- Claw of a toy robot, in see-through orange. It carries 15 g: a few paper clips, or a felt pen laid across it.
- The same piece should serve left and right.
- Datum: the forearm's end face; y outward along the forearm.
- The forearm's two halves close round it: an 8 mm hole in a wall 1.7 mm thick, in an end face of 13.2 mm radius. Both faces of the wall are shallow cones, 0.6 mm further back at the rim than on the axis, where the datum lies. Behind the wall there is room to 11 mm radius and 10 mm depth.
- A screw draws the halves together; at the hole a gap of 0.3 mm stays between them, so that they can grip. The claw should then turn by hand about y, without end, and stay where it is put.
- Children pull at it and drop it from tables; no sharp tips.
- 300,000 a year.

Nothing has to move within the claw, so it is one rigid polycarbonate moulding: clear, and tough where the fingers are thin.

An 8 mm stem sits in the forearm's hole and is clamped there. Behind the wall a collar of over 10 mm diameter stops it from being pulled out, with 0.24 mm of end play. In front, a disc of 11.6 mm radius covers the hole.

The long finger and the thumb curve toward each other. They leave about 7 mm at the tips and about 12 behind, so clips hang on them and a pen can lie across; an upright pen isn't gripped. The finger is 19.5 mm broad, the thumb 11.5. Turned half round, the piece fits the other arm.

The mould parts through the middle of fingers and stem, and a small bead along that line hides the flash. Pockets from both sides leave a 1.6 mm web, which keeps the thick fingers from sinking, tips included. The stem is cored in the same way.

The pockets follow the bends of finger and thumb to 2.5 mm from the tips' ends, and narrow to about 1 mm there; so nothing in the tips is over 3 mm thick. Straight pockets would end at the bends, about 4 mm sooner in the finger and 3 in the thumb. They would leave the tips solid and about 4 mm thick, to sink, or to hold voids that show in the clear plastic.

The part in build123d (millimetres):

```python
"""Hand. Along y from the wrist; the long finger lies at +x."""

import math
from build123d import *

WALL = 1.7
DRAFT = 0.7  # degrees, on the walls of the pockets and of the stem's core
WRIST_R, WRIST_STEM, WRIST_T = 11.6, 8, 2.6
FINGER = [(2, 1), (7.4, 1), (9, 12, 6), (9.4, 21.6, 2), (4.2, 26.4, 1), (1.4, 24.8, 1), (5, 19.6, 2), (4.6, 11.5, 3), (2, 8, 2)]
THUMB = [(-3, 1), (-3, 8, 2), (-7.2, 11.5, 3), (-8, 19.6, 2), (-6, 24, 1), (-8.8, 25.6, 1), (-12.2, 21.6, 2), (-12, 11, 6), (-9.2, 1)]
# the pockets follow the bends, to 2.5 from the tips' ends
FINGER_POCKET = [(3.6, 3.4), (6.3, 3.4), (7.5, 12, 2), (7.9, 20.9, 0.5), (4.9, 23.9, 0.4), (4, 23.4, 0.4), (6.5, 20, 2), (6.1, 10.8, 1), (3.6, 7.4, 0.5)]
THUMB_POCKET = [(-4.5, 3.4), (-4.5, 7.3, 0.5), (-8.5, 10.8, 1), (-9.4, 19.9, 2), (-8.2, 22.4, 0.4), (-9.2, 22.9, 0.4), (-10.7, 21, 0.5), (-10.5, 11.2, 2), (-8.3, 3.4)]
FINGER_H, THUMB_H, PALM_H = 19.5, 11.5, 13
FRONT = Plane((0, 0, 0), x_dir=(-1, 0, 0), z_dir=(0, 1, 0))
CUT = Mode.SUBTRACT


def outline(corners, grow=0.0):
    """A closed wire through corners (u, v) or (u, v, radius), grown outward."""
    points = [Vector(c[0], c[1]) for c in corners]
    turn = math.copysign(1, sum(p.cross(q).Z for p, q in zip(points, points[1:] + points[:1])))
    ways = [(q - p).normalized() for p, q in zip(points, points[1:] + points[:1])]
    tips, cuts, bends = [], [], []
    for k, corner in enumerate(corners):
        a, b = ways[k - 1], ways[k]
        bend = math.atan2(a.cross(b).Z, a.dot(b))
        tips.append(points[k] + Vector(a.Y + b.Y, -a.X - b.X) * (turn * grow / (1 + a.dot(b))))
        radius = max(corner[2] + grow * math.copysign(1, bend * turn), 0.2) if len(corner) > 2 else 0
        cuts.append(radius * math.tan(abs(bend) / 2))
        bends.append(abs(bend))
    count = len(corners)
    room = [min(1, 0.96 * (tips[(k + 1) % count] - tips[k]).length / (cuts[k] + cuts[(k + 1) % count] + 1e-9)) for k in range(count)]
    cuts = [cut * min(room[k - 1], room[k]) for k, cut in enumerate(cuts)]
    edges = []
    for k in range(count):
        start, end = tips[k] - ways[k - 1] * cuts[k], tips[k] + ways[k] * cuts[k]
        if cuts[k]:
            edges.append(Edge.make_three_point_arc(start, tips[k] + (ways[k] - ways[k - 1]).normalized() * (cuts[k] * math.tan(bends[k] / 4)), end))
        edges.append(Edge.make_line(end, tips[(k + 1) % count] - ways[k] * cuts[(k + 1) % count]))
    return Wire(edges)


def oblong(u0, u1, v0, v1, *radius):
    return [(u0, v0, *radius), (u1, v0, *radius), (u1, v1, *radius), (u0, v1, *radius)]


def stack(corners, levels, plane=Plane.XY):
    """A solid through one outline at levels (height, grow)."""
    return Solid.make_loft([plane.offset(h) * outline(corners, grow) for h, grow in levels], ruled=True)


def prism(corners, start, end, plane=Plane.XY, grow=0.0):
    return Solid.extrude(plane.offset(start) * Face(outline(corners, grow)), plane.z_dir * (end - start))


def pad(corners, start, end, plane=Plane.XY, grow=0.0, draft=DRAFT, edge=0.0):
    """An outline drawn from start to end, narrowing by the draft (widening, if that is negative), with a round edge at the end."""
    solid = stack(corners, [(start, grow), (end, grow - abs(end - start) * math.tan(math.radians(draft)))], plane)
    if edge:
        solid = solid.fillet(edge, solid.faces().sort_by(Axis(plane.origin, plane.z_dir * (end - start)))[-1].edges())
    return solid


def turned(profile, plane=Plane.XY, at=(0, 0), start=0, angle=360):
    """A profile of (radius, height) turned about the plane's normal."""
    return plane.location * Pos(*at) * Rot(0, 0, start) * Solid.revolve(Plane.XZ * Face(outline(profile)), angle, Axis.Z)


stem, neck = WRIST_STEM / 2, -WALL - 0.35
with BuildPart() as hand:
    for corners, height in ((FINGER, FINGER_H), (THUMB, THUMB_H), (oblong(-5, 5, 1, 7, 1), PALM_H)):
        for way in (-1, 1):
            add(pad(corners, 0, way * height / 2, draft=1.5))
    for corners in (FINGER, THUMB):  # the bead along the parting
        add(prism(corners, -0.6, 0.6, grow=0.4))
    for corners in (FINGER_POCKET, THUMB_POCKET, oblong(-3.1, 2.2, 3.4, 5.6, 0.4)):
        for way in (-1, 1):
            add(pad(corners, way * 0.8, way * 12, draft=-DRAFT), mode=CUT)
    add(turned([(0, neck - 1.6), (stem + 1.2, neck - 1.6), (stem + 1.6, neck), (stem, neck), (stem, 0), (WRIST_R, 0.3), (WRIST_R - 0.3, WRIST_T, 1), (0, WRIST_T + 0.4)], FRONT))
    for way in (-1, 1):
        add(pad(oblong(-1.5, 1.5, -6, 0.1), way * 0.8, way * 8, draft=-DRAFT), mode=CUT)  # cores the stem

result = hand.part
```
